A gripper's finger is a crank: this arm carries an upright post on a turning hub. From the hub's face and axis (z = 0, x = 0), the hub is 23 mm across and has a round-ended rib along x, 7.46 mm wide, 19.96 mm long and 1.2 mm high, with M3 threads at x = ±6.25. The post stands at x = 24.4 with its shoulder at z = 23; its 9 mm body ends in a tang of 6.025 × 8 mm, held by interference alone. Up to 195 N act on the post at z = 36.75, in any horizontal direction. Two equal arms turn in step on hubs 42.3 mm away, through 159° from pointing outward, and must not touch this one. Fingers are changed on site from above with a hex key, indoors; 1,200 arms are needed a year.

Strength against a sideways push high above the hub decides the section, and the neighbours limit the width. At 11 mm wide, the arms still miss each other by under 1 mm when fully closed.

The low part is 6 mm thick. Just outside the hub, 195 N twists it with 195 × 33.75 = 6,580 N mm, 69 MPa in shear; with 21 MPa of bending that equals about 120 MPa. The two M3 screws each see 195 × 36.75 / 5.5 / 2 = 650 N. The section through their countersinks is to be load-tested.

6061-T6 is milled from block. It is chosen over stronger alloys because it does not crack under the lasting hoop stress of the pressed tang. The boss leaves 2.5 mm of wall round that 6 mm hole.

A 42° ramp leads up to the post, cut away to 9.5 mm beneath to save mass. A 1.5 mm deep pocket fits over the rib, so the rib takes the torque and the screws hold against tipping.

The model, in build123d:

```python
"""Finger arm."""

from math import cos, radians, sin, tan
from build123d import *

CLEARANCE = {2: 2.4, 2.5: 2.9, 3: 3.4, 4: 4.5, 6: 6.6}
SUNK_HEAD = 2.24  # a countersunk head, in thread diameters
LEAD_IN = 0.3
EDGE = 0.4
RIB_W = 7.5
RIB_POCKET_DEPTH = 1.5
ARM_SCREW = 3
ARM_SCREW_PITCH = 12.5
ARM_SCREW_SUNK = 0.2
CRANK, ARM_W, ARM_T, RAMP_ANGLE, ARM_RISE, ARM_H = 24.4, 11, 6, 42, 9.5, 23
KNEE_R = 2
RAMP_FOOT = CRANK - ARM_RISE / tan(radians(RAMP_ANGLE))
RAMP_KNEE = RAMP_FOOT - ARM_T * tan(radians(RAMP_ANGLE / 2))
TANG_D = 6
TANG_L = 8
UP, DOWN = (Align.CENTER, Align.CENTER, Align.MIN), (Align.CENTER, Align.CENTER, Align.MAX)
CUT = Mode.SUBTRACT


def polar(r, angle):
    return r * cos(radians(angle)), r * sin(radians(angle))


def ring(r, angles):
    return [polar(r, a) for a in angles]


def at_height(places, z):
    return Locations(*[(x, y, z) for x, y in places])


ARM_SCREWS = ring(ARM_SCREW_PITCH / 2, (0, 180))


def blind_hole(d, depth):
    """A hole down from the current places, ending in a 140 degree drill point."""
    point = d / 2 * tan(radians(20))
    Cylinder(d / 2, depth, align=DOWN, mode=CUT)
    with Locations((0, 0, -depth)):
        Cone(0, d / 2, point, align=DOWN, mode=CUT)


def lead_in(d, size=LEAD_IN):
    Cone(d / 2, d / 2 + size, size, align=DOWN, mode=CUT)


def rib_outline(play=0):
    with BuildSketch(mode=Mode.PRIVATE) as rib:
        SlotCenterToCenter(ARM_SCREW_PITCH, RIB_W - play)
    return rib.sketch


def arm_plan():
    with BuildSketch(mode=Mode.PRIVATE) as plan:
        with Locations(((CRANK - ARM_SCREW_PITCH / 2) / 2, 0)):
            SlotCenterToCenter(CRANK + ARM_SCREW_PITCH / 2, ARM_W)
    return plan.sketch


tail, nose = -ARM_SCREW_PITCH - ARM_W, CRANK + ARM_W
crest = ARM_T + (CRANK - RAMP_KNEE) * tan(radians(RAMP_ANGLE))
with BuildPart() as arm:
    with BuildSketch(Plane.XZ) as side:
        Polygon((tail, 0), (RAMP_FOOT, 0), (CRANK, ARM_RISE), (nose, ARM_RISE), (nose, ARM_H), (CRANK, ARM_H), (CRANK, crest),
                (RAMP_KNEE, ARM_T), (tail, ARM_T), align=None)
        fillet(side.vertices().sort_by_distance((RAMP_KNEE, ARM_T))[0], KNEE_R)
    extrude(amount=ARM_W, both=True)
    extrude(arm_plan(), ARM_H, dir=(0, 0, 1), mode=Mode.INTERSECT)
    chamfer(arm.edges().filter_by(GeomType.CIRCLE).filter_by_position(Axis.Z, ARM_T, ARM_T).sort_by(Axis.X)[0], EDGE)  # runs on up the ramp
    with Locations((CRANK, 0, ARM_RISE)):
        Cylinder(ARM_W / 2, ARM_H - ARM_RISE, align=UP)
    with Locations((CRANK, 0, ARM_H)):
        blind_hole(TANG_D, TANG_L + 1.5)
        lead_in(TANG_D)
    extrude(rib_outline(), RIB_POCKET_DEPTH, dir=(0, 0, 1), mode=CUT)
    with at_height(ARM_SCREWS, ARM_T):
        CounterSinkHole(CLEARANCE[ARM_SCREW] / 2, SUNK_HEAD * ARM_SCREW / 2 + ARM_SCREW_SUNK, counter_sink_angle=90)

result = arm.part
```
